Each joint of a small three-axis camera gimbal has a frameless motor. This is the fixed part that joins bearings, stator and carrying link. Thirty a year.

Heights run from the link's face:
- Link: three M3 screws on a 32 mm circle. Its 16.5 mm middle hole leaves a rim that retains the lower bearing.
- Two bearings, 12 × 18 × 4 mm, at 0 to 4 and 12 to 16 mm, with a loose spacer between them. The shaft is 13.8 mm across above them.
- Stator: 20 mm bore, 35 mm outside, from 7 to 17 mm.
- A bell of 42 mm outside and 39 mm bore turns round it from 6 mm upward.
- Motor leads pass the link 14.5 mm from the axis, midway between two screws, in a 3 mm sleeve.

Worst load: 0.45 kg hung 60 mm from the middle of the bearings, axis horizontal; 0.12 N·m of torque. Dry air.

Bearing alignment decides this part, so it is turned from 6061-T6, with the mounting face and bearing bore cut in one chucking. The axis is then square to the link.

The 18 mm bore runs 16 mm deep and takes both bearings and their spacer. A 1 mm lip at the far end, 16 mm inside, stops the upper bearing and clears the 13.8 mm shaft. The link's rim closes the other end, so no retaining ring is needed. The hung load lies 66 mm from the lower bearing's middle and 54 mm from the upper's, so it puts 0.45 × 9.81 × 66 / 12 = 24 N on the upper bearing and, the other way, 0.45 × 9.81 × 54 / 12 = 20 N on the lower.

Outside, a 19.94 mm tube takes the stator with a thin bond line, and a 23 mm shoulder sets its height. The tube's wall is about 1 mm, all that bearing and stator leave.

The flange is 42 mm across and 5 mm thick. It gives the M3 threads their length and leaves 1 mm below the turning bell.

The model, in CadQuery:

```python
"""Motor base."""

import math
import cadquery as cq

MOTOR_D = 42
MOTOR_PCD = 32
MOTOR_FLANGE = 5
MOTOR_WIRE_R, MOTOR_WIRE_ANGLE, MOTOR_WIRE_D = 14.5, 60, 3
STATOR_Z = 7
STATOR_L = 10
STATOR_BORE = 20
BEARING, BEARING_SPAN = (12, 18, 4), 12  # 6701, from middle to middle


def polar(radius, angle):
    return radius * math.cos(math.radians(angle)), radius * math.sin(math.radians(angle))


TUBE_TOP = STATOR_Z + STATOR_L
BEARING_TOP = BEARING_SPAN + BEARING[2]
BASE_OUTSIDE = [(STATOR_BORE / 2 - 0.5, TUBE_TOP), (STATOR_BORE / 2 - 0.03, TUBE_TOP - 0.5), (STATOR_BORE / 2 - 0.03, STATOR_Z), (STATOR_BORE / 2 + 1.5, STATOR_Z),
                (STATOR_BORE / 2 + 1.5, MOTOR_FLANGE), (MOTOR_D / 2, MOTOR_FLANGE), (MOTOR_D / 2, 0)]
BASE_INSIDE = [(BEARING[1] / 2 + 0.3, 0), (BEARING[1] / 2, 0.3), (BEARING[1] / 2, BEARING_TOP), (BEARING[1] / 2 - 1, BEARING_TOP), (BEARING[1] / 2 - 1, TUBE_TOP)]

result = (
    cq.Workplane("XZ")
    .polyline(BASE_OUTSIDE + BASE_INSIDE)
    .close()
    .revolve(360, (0, 0, 0), (0, 1, 0))
    .copyWorkplane(cq.Workplane("XY", origin=(0, 0, MOTOR_FLANGE)))
    .polarArray(MOTOR_PCD / 2, 0, 360, 3)
    .hole(3, MOTOR_FLANGE)
    .pushPoints([polar(MOTOR_WIRE_R, MOTOR_WIRE_ANGLE)])
    .hole(MOTOR_WIRE_D, MOTOR_FLANGE)
)
```
